This housing carries the left drive wheel's swing arm in a 3.1 kg robot vacuum cleaner. Datum: floor, midway between the wheels; x to the left, y forward, z up, in mm.
- The arm's barrel, radius 14, turns about y 56, z 36, from x 97 to 127. Its encoder needs room inward to x 84.
- A separate cover closes the barrel from above z 36, with 2.2 screws at (99, 38.8), (96, 73.2), (122, 73.2).
- Chassis screws (2.9) from below: posts at (77, 45), (77, 67), z 36; deck at (136, −51), z 20.2.
- The wheel's inner face is at x 109.75; the cleaning head ends at x 106.2.
- A spring hooks on at x 134.5, y −34, z 62 and pulls forward with 15 N for life.
- Chassis ribs can bear the barrel's cover at x 125, from z 39 up, and a rear wall's front face at y −39.
- The robot may be lifted by this wheel, 32 N.
- 500,000 a year.

Two loads shape this housing: a spring that never lets go, and a robot hung by its wheel. It is an ABS moulding parted at the barrel's axis, so the lower half of the journal draws straight out.

Head and wheel stand 3.55 mm apart, so the wall between them is 1.7 mm thick and leaves 1.65 mm to the turning wheel. The spring pulls 27 mm outboard of it. Between y 35 and the journal the wall is only 17.8 mm high, and draft thins it to 1.36 mm at its foot: 410 N mm on a section of about 6.3 mm³ is 65 MPa, and ABS creeps above about 10. So the cover, at the journal's outer end, and the rear wall, 3.4 mm thick at its foot and 2.4 at its top, are placed to lie against the chassis's ribs, which take the pull. A conical collar blends the journal into the thin wall.

The spring's peg, 4.5 mm thick, stands on a rib tied to the rear wall. Flat ears would bend when the robot hangs by the wheel. Each front screw therefore sits in a cup 11 mm wide and 9 mm deep, with a 2 mm floor. The third screw holds a foot behind the rear wall.

CAD program (FreeCAD, mm):

```python
"""Left module, drawn as the right one and mirrored. Here x runs to the right, so the part lies at negative x; the brief counts x to the left."""

import math
import FreeCAD as App
import Part
from FreeCAD import Vector

WALL = 2
DRAFT = 0.55
BIG, SMALL = 2.9, 2.2  # thread-forming screws
PILOT = {BIG: 2.3, SMALL: 1.75}
CLEAR = {BIG: 3.2, SMALL: 2.5}
BOSS = {BIG: 5.8, SMALL: 4.6}
RIM_Z = 20
DECK_Z = RIM_Z + 0.2
ROOF_Z = 62
ARCH_Z = 72.5
BAY_X = 106.4
WELL_Y = (-42.5, 76.3)
WHEEL_D = 72
PIVOT = (56, WHEEL_D / 2)
ARM_X = 127.5
BARREL_R = 14
BARREL_X = 97
JOURNAL_R = BARREL_R + 2.2
MODULE_WALL = 1.7  # beside the wheel
MODULE_X = 82
MODULE_BACK = (WELL_Y[0] + 0.5, 3.4)  # rear face and thickness of the wall that the spring hangs on
MODULE_LUGS = [(77, 45), (77, 67)]
LUG_CUP = (11, 7.5, 9)  # width, bore and depth of the cup that stiffens each lug
MODULE_FOOT = (136, -51)
MODULE_SCREWS = [(99, 38.8), (96, 73.2), (122, 73.2)]
SPRING_X = 134.5
SPRING_Z = 62
SPRING_HOOKS = (-34, 58)
HOOK_D = 4.5
PEG_END = SPRING_X + 4


def taper(start, end):
    """How far a drafted flank moves inwards from start to end."""
    return abs(end - start) * math.tan(math.radians(DRAFT))


def rect(x0, x1, y0, y1):
    return [(x0, y0), (x1, y0), (x1, y1), (x0, y1)]


def inset(points, d):
    """A counterclockwise, right-angled polygon with each side moved inwards."""
    moved = []
    for a, b, c in zip(points[-1:] + points[:-1], points, points[1:] + points[:1]):
        u = Vector(b[0] - a[0], b[1] - a[1], 0).normalize()
        v = Vector(c[0] - b[0], c[1] - b[1], 0).normalize()
        moved.append((b[0] - d * (u.y + v.y), b[1] + d * (u.x + v.x)))
    return moved


def prism(points, start, end):
    """A polygon extruded from start to end, narrowing by the draft."""
    wires = []
    for ring, z in ((points, start), (inset(points, taper(start, end)), end)):
        wires.append(Part.makePolygon([Vector(x, y, z) for x, y in ring + ring[:1]]))
    return Part.makeLoft(wires, True, True)


def drafted_discs(d, points, start, end):
    """Round bosses or pockets that narrow by the draft from start to end."""
    way = Vector(0, 0, 1 if end > start else -1)
    return [Part.makeCone(d / 2, d / 2 - taper(start, end), abs(end - start), Vector(x, y, start), way)
            for x, y in points]


def tongue(at, length, r, z):
    """The outline of a bar that runs along x from a round end."""
    x, y = at
    a, b = Vector(x, y - r, z), Vector(x + length, y - r, z)
    c, d = Vector(x + length, y + r, z), Vector(x, y + r, z)
    return Part.Wire([
        Part.LineSegment(a, b).toShape(),
        Part.LineSegment(b, c).toShape(),
        Part.LineSegment(c, d).toShape(),
        Part.Arc(d, Vector(x - r, y, z), a).toShape(),
    ])


def bar(at, end, r, z):
    """The outline of a bar that runs along y between two round ends."""
    x, y = at
    a, b = Vector(x + r, y, z), Vector(x + r, end, z)
    c, d = Vector(x - r, end, z), Vector(x - r, y, z)
    return Part.Wire([
        Part.LineSegment(a, b).toShape(),
        Part.Arc(b, Vector(x, end + r, z), c).toShape(),
        Part.LineSegment(c, d).toShape(),
        Part.Arc(d, Vector(x, y - r, z), a).toShape(),
    ])


def turned(*profile):
    """A profile in (radius, x), revolved about the axis of the pivot."""
    points = [Vector(x, PIVOT[0], PIVOT[1] + r) for r, x in profile]
    face = Part.Face(Part.makePolygon(points + points[:1]))
    return face.revolve(Vector(0, PIVOT[0], PIVOT[1]), Vector(1, 0, 0), 360)


def journal():
    """Lower half of the tube that the barrel turns in, closed at its inner end."""
    tube = Part.makeCylinder(JOURNAL_R, ARM_X - MODULE_X + 1, Vector(MODULE_X - 1, *PIVOT), Vector(1, 0, 0))
    return tube.common(prism(rect(MODULE_X, ARM_X - 0.3, 30, 80), PIVOT[1], PIVOT[1] - 20))


def journal_room():
    bore = turned((0, MODULE_X), (BARREL_R + 0.1, MODULE_X), (BARREL_R + 0.1, BARREL_X), (BARREL_R + 0.4, ARM_X + 1), (0, ARM_X + 1))
    return bore.common(prism(rect(MODULE_X + WALL, 140, 30, 80), PIVOT[1], PIVOT[1] - 20))


def make_right_module():
    z, (rear, back), foot = PIVOT[1], MODULE_BACK, DECK_Z - WALL
    r, face = BARREL_R + 3, BAY_X + MODULE_WALL
    # blends the journal into the wall
    collar = turned((r - 2, BAY_X - 2.3), (r, BAY_X - 0.3), (r, face + 0.3), (r - 2, face + 2.3))
    lower = Part.makeBox(ARM_X - MODULE_X, 50, z - foot, Vector(MODULE_X, 30, foot))

    pads = []
    width, bore, depth = LUG_CUP
    d = taper(z, z - depth)
    for at in MODULE_LUGS:
        length = MODULE_X + WALL + 1 - at[0]
        pads.append(Part.makeLoft([
            tongue(at, length, width / 2, z),
            tongue(at, length - d, width / 2 - d, z - depth),
        ], True, True))
    pads += drafted_discs(BOSS[SMALL] + 0.3, MODULE_SCREWS, z, z - 7)

    # walls round the wheel
    pads.append(prism(rect(BAY_X, face, rear, PIVOT[0] - 12), z, foot))
    pads.append(collar.common(lower))
    pads.append(prism(rect(BAY_X, face, rear, 35), z, ROOF_Z - 0.3))
    pads.append(prism([
        (BAY_X + 0.5, rear), (147, rear), (147, 42),
        (143.6, 42), (143.6, rear + back), (BAY_X + 0.5, rear + back),
    ], foot, ARCH_Z - 0.1))
    pads.append(Part.Face(bar(MODULE_FOOT, rear - 2.5, 4.5, foot)).extrude(Vector(0, 0, DECK_Z - foot)))

    # rib and peg of the spring
    pads.append(prism(rect(ARM_X + 0.2, ARM_X + 3.6, rear + 1.2, SPRING_HOOKS[0] + 3.2), z + 4, SPRING_Z + 3))
    pads.append(Part.makeCylinder(HOOK_D / 2, PEG_END - ARM_X - 1, Vector(ARM_X + 1, SPRING_HOOKS[0], SPRING_Z), Vector(1, 0, 0)))

    body = journal().multiFuse(pads).removeSplitter()

    body = body.cut(journal_room())
    pockets = drafted_discs(PILOT[SMALL], MODULE_SCREWS, z, z - 7)
    pockets += drafted_discs(bore, MODULE_LUGS, z - depth, z - WALL)
    for x, y in MODULE_LUGS + [MODULE_FOOT]:
        pockets.append(Part.makeCylinder(CLEAR[BIG] / 2, z - foot, Vector(x, y, foot)))
    for pocket in pockets:
        body = body.cut(pocket)
    return body.removeSplitter()


part = make_right_module()

result = part.mirror(Vector(0, 0, 0), Vector(1, 0, 0))
Part.show(result)
```
